Two small panel sockets, for the power and the brake of a hollow elbow motor, need a holder on the back of its encoder, where a fitter can reach them once the cover is off. The encoder's back is flat, with three M3 screws on a 60 mm circle at 0°, 120° and 240°. From its middle a collar 40 mm across stands 5 mm out and spins at 3,000 rpm. Set screws in the collar are reached at 30° and 150°, and the encoder's own plug stands at 100°, so the holder must stay clear of the sector from 15° to 175°. The sockets are 12 × 12 and 8 × 12 mm and snap into a panel 1 mm thick. Their mouths must face the 270° direction, with their middles 11.5 mm above the encoder's back. The cover leaves a radius of 62 mm and a height of 36 mm. It's needed 300 times a year.

The sockets snap into 1 mm, so the whole bracket is 1 mm DC01 sheet, laser-cut, bent once and zinc-plated.

Its foot is half an octagon round the lower side of the collar. It keeps 1.5 mm from the spinning rim and leaves the set screws and the encoder's plug free. Two of the encoder's own screws, at 0° and 240°, hold it, so the encoder needs no new threads. The band is 13 mm wide, which leaves at least 4.5 mm from a screw's centre to the outer edge.

The upright stands beside the collar and is 26.5 mm wide and 20 mm high. Its two windows are 0.3 mm larger than the sockets. They leave 2.2 mm of metal between them and about 1.9 mm at each side. The lower edge of the windows is 3.3 mm above the end of the bend, so the panel is flat where the barbs catch.

The model, in OpenSCAD:

```openscad
// J3 socket bracket.

$fn = 96;
eps = 0.01;

CLEARANCE = 3.4;  // M3
bearing = 35;  // bore
encoder_hub = bearing - 3 + 8;
encoder_circle = 60;
MOTOR_SOCKETS = [[12, 8], [8, 20.5]];  // power, brake: width, and middle from the bracket's inner edge
SOCKET_HEIGHT = 12;
SOCKET_Z = 11.5;
SOCKET_PLAY = 0.3;
SOCKET_SHEET = 1;
SOCKET_FLAG = [26.5, 20];

bracket_edge = encoder_hub / 2 + 1.5;  // A socket bracket keeps so far from the motor's axis.
far = -bracket_edge - SOCKET_FLAG[0];
bottom = 2 * SOCKET_SHEET;

function polar(r, angle) = [r * cos(angle), r * sin(angle)];

// Corners of half an octagon, r across to a flat, and the end of its right arm.
function half_octagon(r) = [for (k = [0:3]) polar(r / cos(22.5), 202.5 + 45 * k), [r, 5]];

// Half an octagon round the encoder's hub, under two of the encoder's screws. It reaches to y = end.
module socket_foot(end) {
    inside = bracket_edge;
    outside = encoder_circle / 2 + 4.5;
    fillet = 3;
    inner = half_octagon(inside);
    outer = half_octagon(outside);
    top = end + 2 * fillet;  // cut back to end, which leaves the corners at the bend square

    difference() {
        offset(r = -fillet) offset(r = 2 * fillet) offset(delta = -fillet)
            polygon(concat(
                [[-inside, top], [far, top], [far, outer[0][1]]],
                outer,
                [for (k = [4:-1:0]) inner[k]]
            ));
        translate([far - 1, end]) square([-far + 1, top - end + 1]);
        for (angle = [0, 240])
            translate(polar(encoder_circle / 2, angle)) circle(d = CLEARANCE);
    }
}

// The upright, with a window for each socket.
module socket_flag() {
    width = SOCKET_FLAG[0];
    height = SOCKET_FLAG[1];
    fillet = 2;
    corner = 0.3;

    difference() {
        hull() {
            translate([far, bottom]) square([width, 1]);
            for (x = [far + fillet, -bracket_edge - fillet])
                translate([x, height - fillet]) circle(fillet);
        }
        for (socket = MOTOR_SOCKETS)
            translate([-bracket_edge - socket[1], SOCKET_Z])
                offset(r = corner)
                    square([socket[0] + SOCKET_PLAY - 2 * corner,
                            SOCKET_HEIGHT + SOCKET_PLAY - 2 * corner], center = true);
    }
}

// A quarter turn of the sheet, from the foot up to the flag.
module bend() {
    translate([far, -SOCKET_SHEET, bottom])
        rotate([90, 0, 90])
            linear_extrude(SOCKET_FLAG[0]) {
                intersection() {
                    difference() {
                        circle(2 * SOCKET_SHEET);
                        circle(SOCKET_SHEET);
                    }
                    translate([0, -3 * SOCKET_SHEET]) square(3 * SOCKET_SHEET);
                }
                // laps into the foot and the flag
                translate([-eps, -2 * SOCKET_SHEET]) square([2 * eps, SOCKET_SHEET]);
                translate([SOCKET_SHEET, -eps]) square([SOCKET_SHEET, 2 * eps]);
            }
}

union() {
    linear_extrude(SOCKET_SHEET) socket_foot(-SOCKET_SHEET);
    bend();
    translate([0, SOCKET_SHEET, 0]) rotate([90, 0, 0]) linear_extrude(SOCKET_SHEET) socket_flag();
}
```
